Design the volute of a small coolant pump. It sits in a 30 mm bore on a ledge, our datum; below the ledge is an 18 mm suction well.

Above the ledge:
- impeller, 23 mm across, vanes from 2 mm up, turning anticlockwise seen from above
- fixed 2 mm shaft, its end 1 mm up
- thrust washer, 5 mm across, to be carried at 3.5 mm
- delivery hole in the bore's wall, 6 mm, centre 4 mm up, its axis 9.5 mm beside the pump's
- the motor's holder: a 27.5 mm spigot from 7.3 to 9.5 mm, then a wider shoulder. A 4.8 mm lug on it, in line with the delivery hole, shows which way round your part goes.

The part should stay on the holder while the pump is handled, yet never keep the holder from seating. Flow is 1.4 l/min at up to 60 °C, shut-off pressure 0.24 bar. 5,000 a year.

PPS-GF40 stands hot glycol and moulds accurately, and every feature here draws straight up or down, so a two-plate mould is enough.

The outside is 29.75 mm at the foot, close to the bore, so that little coolant slips back to suction. The 1.5 mm floor has an 11 mm eye, crossed by three 1.2 mm spokes. They carry a 5 mm post whose top, at 3.5 mm, takes the washer; a 2.2 mm hole steadies the shaft.

The volute is 25.4 mm across and offset by 0.7, so its gap to the impeller grows from 0.5 to 1.9 mm. A 5 mm wide outlet leaves it in line with the delivery hole; the vanes clear the floor by 0.5.

The rim's bore is 0.08 mm smaller than the spigot. The outlet splits the rim, which lets it spring on, and the lug enters the split. The part is 9.2 mm high and stops 0.3 short of the shoulder.

CAD program (CadQuery, mm):

```python
"""Pump body. The volute, with its eye below and its outlet toward -x. The outlet splits the rim, which springs onto the holder.
Heights are from the underside of the holder's flange, so the ledge is at z = -17.5."""

import cadquery as cq

PUMP_BORE = 30
PUMP_DEPTH = 17.5
DELIVERY_Y = 9.5
DRAFT = 1
PUMP_FIT = 0.25
PUMP_WALL = 1.5
HOLDER_DEPTH = 10.2
SPIGOT_D, SPIGOT_L, SPIGOT_TIGHT = 27.5, 2.2, 0.08  # the pump body's rim is pushed part way on, and the block's ledge pushes it home
BODY_FLOAT = 0.3
BODY_H = PUMP_DEPTH - HOLDER_DEPTH - BODY_FLOAT
SEAT_D = 5
ROTOR_CAP = 0.8
BUSH_L = 14
WASHER_BORE = 2.2
WASHER_T = 0.8
WASHER_Z = ROTOR_CAP - BUSH_L - WASHER_T
VOLUTE_D, VOLUTE_OFFSET, OUTLET_W, EYE_D, SPOKE_W = 25.4, 0.7, 5, 11, 1.2


def turned(outline):
    """Revolves an outline of (radius, height) about z."""
    return cq.Workplane("XZ").polyline(outline).close().revolve(360, (0, 0, 0), (0, 1, 0))


floor = PUMP_WALL - PUMP_DEPTH
body = (
    cq.Workplane("XY", origin=(0, 0, -PUMP_DEPTH))
    .circle((PUMP_BORE - PUMP_FIT) / 2)
    .extrude(BODY_H + SPIGOT_L, taper=DRAFT * 0.6)
)
spigot = (
    cq.Workplane("XY", origin=(0, 0, BODY_H - PUMP_DEPTH))
    .circle((SPIGOT_D - SPIGOT_TIGHT) / 2)
    .extrude(SPIGOT_L)
)
volute = (
    cq.Workplane("XY", origin=(0, VOLUTE_OFFSET, floor))
    .circle(VOLUTE_D / 2)
    .extrude(PUMP_DEPTH / 2, taper=-DRAFT * 0.6)
)
outlet = (
    cq.Workplane("XY", origin=(-PUMP_BORE / 2, DELIVERY_Y, floor))
    .rect(PUMP_BORE, OUTLET_W)
    .extrude(PUMP_DEPTH / 2, taper=-DRAFT * 0.6)
)
eye_profile = (
    cq.Sketch()
    .circle(EYE_D / 2)
    .parray(EYE_D / 2, 0, 360, 3)
    .rect(EYE_D, SPOKE_W, mode="s")
)
eye = cq.Workplane("XY", origin=(0, 0, floor)).placeSketch(eye_profile).extrude(-PUMP_WALL)
seat = turned([(0, -PUMP_DEPTH), (SEAT_D / 2, -PUMP_DEPTH), (SEAT_D / 2, floor), (SEAT_D / 2 - 0.1, WASHER_Z), (0, WASHER_Z)])
bore = cq.Workplane("XY", origin=(0, 0, -PUMP_DEPTH)).circle(WASHER_BORE / 2).extrude(PUMP_DEPTH)

result = body.cut(spigot).cut(volute).cut(outlet).cut(eye).union(seat).cut(bore)
```
